Eight hundred a year: the cover that closes one end of a round motor housing on a drone. It carries the motor outside and the speed controller inside, and must take heat from the controller to the propeller's air stream.

Datum: centre of the housing's rim. The housing is 92 outside and 88 inside. Its mouth has a 1.4 mm chamfer for an O-ring 88 × 1. Three 3.4 mm holes pierce its wall 3.8 below the rim, at 0, 120 and 240°.

The motor has four M4 threads on a 36 circle, at 45° to the axes. Its three leads come through around x 8, y 31. The controller, 48 × 26 × 11, lies along x, centred at x 6, on a soft heat pad 36 × 24, which is itself centred on the datum. A bridge with two M3 screws at y ±20 presses it on.

The motor pulls or pushes with 65 N and twists with 2.5 N m. Expect rain.

The lid is a motor mount, a seal and a heat path in one, so it is metal: 6061-T6, milled from plate with the skirt up.

The disc is 2 thick and 92 across, flush with the housing. Inside, a round pad of 48 adds 1.5. The 3.5 mm total takes countersunk M4 heads and leaves a flat face, so the heat pad and controller can lie right over the motor screws. The same thickness holds the two M3 threads for the bridge.

A skirt 7 deep and 87.9 outside centres the lid. Its corner with the disc squeezes the O-ring into the chamfer. The skirt is only 1.5 thick, so three lobes grow inward to give the radial M3 screws about 7 mm of thread. These screws carry thrust and twist in shear and keep the outer face free for the motor.

A 17 × 9 slot passes the three leads clear of the controller.

The O-ring alone wouldn't keep the rain out. Three AWG14 leads, about 3.5 across, fill only 29 of the slot's 136 mm², and the rest is open to the motor. So once the motor is on, the slot is filled round its leads with neutral-cure silicone, through the full 2 mm of the disc, which cures before the lid goes on. The three radial screws enter below the O-ring, and their flat heads don't seal on the round wall, so each gets a ring of silicone under its head. The motor and bridge screws go right through the disc too: the motor's get a smear of silicone under their heads, wiped flush for the heat pad, and thread lock seals the bridge's. The motor and radial screws get thread lock on their threads too, so that they don't shake loose. The rings are renewed whenever the lid comes off, and the filling whenever the motor does.

The part in build123d (millimetres):

```python
"""Pod lid."""

from math import cos, hypot, radians, sin
from build123d import *

CLEAR = {2: 2.4, 3: 3.4, 4: 4.5, 5: 5.5, 6: 6.6}
LEAD_IN = 0.5
POD_D = 92
POD_BORE = 88
LID_T, LID_SKIRT, LID_PAD, LID_PAD_D, LID_SCREW_Z = 2, 7, 1.5, 48, 3.8
LID_SKIRT_D, SINK_D = POD_BORE - 0.1, 9
LID_ANGLES = (0, 120, 240)
LEAD_SLOT = (8, 31)  # filled with silicone round the motor's leads
BRIDGE_PITCH = 40
MOTOR_CIRCLE = 36
UP, DOWN = (0, 0, 1), (0, 0, -1)
ABOVE, BELOW = (Align.CENTER, Align.CENTER, Align.MIN), (Align.CENTER, Align.CENTER, Align.MAX)


def polar(radius, angle):
    return radius * cos(radians(angle)), radius * sin(radians(angle))


def facing(at, out):
    """A place whose z points along out."""
    return Plane(origin=at, z_dir=out).location


LID_TAPS = [((*polar(POD_BORE / 2, a), -LID_SCREW_Z), (*polar(-1, a), 0), 3, 7.5) for a in LID_ANGLES]
LID_BRIDGE_TAPS = [((0, s * BRIDGE_PITCH / 2, -LID_PAD), UP, 3, LID_PAD + LID_T) for s in (-1, 1)]
MOTOR_SPOTS = [polar(MOTOR_CIRCLE / 2, a) for a in (45, 135, 225, 315)]


def drilled(holes):
    """Plain holes, and threads that run right through."""
    for at, along, d, depth in holes:
        with Locations(facing(Vector(at) - Vector(along) * 0.3, along)):
            Cylinder(d / 2, depth + 0.3, align=ABOVE, mode=Mode.SUBTRACT)


skirt = LID_SKIRT_D / 2
with BuildPart() as part:
    with BuildSketch(mode=Mode.PRIVATE) as room:
        Circle(skirt - 1.5)
        with PolarLocations(skirt - 1, len(LID_ANGLES)):
            RectangleRounded(12, 8, 1, mode=Mode.SUBTRACT)
        fillet([v for v in room.vertices() if hypot(v.X, v.Y) > skirt - 1.6], 3.1)
    Cylinder(skirt, LID_SKIRT, align=BELOW)
    chamfer(part.edges().sort_by(Axis.Z)[0], LEAD_IN)
    extrude(room.sketch, -LID_SKIRT, mode=Mode.SUBTRACT)
    Cylinder(POD_D / 2, LID_T, align=ABOVE)
    Cylinder(LID_PAD_D / 2, LID_PAD, align=BELOW)
    with Locations(*[facing((x, y, -LID_PAD), DOWN) for x, y in MOTOR_SPOTS]):
        CounterSinkHole(CLEAR[4] / 2, SINK_D / 2, depth=LID_PAD + LID_T, counter_sink_angle=90)
    with BuildSketch():
        with Locations(LEAD_SLOT):
            SlotOverall(17, 9)
    extrude(amount=LID_T, mode=Mode.SUBTRACT)
    drilled(LID_TAPS + LID_BRIDGE_TAPS)

result = part.part
```
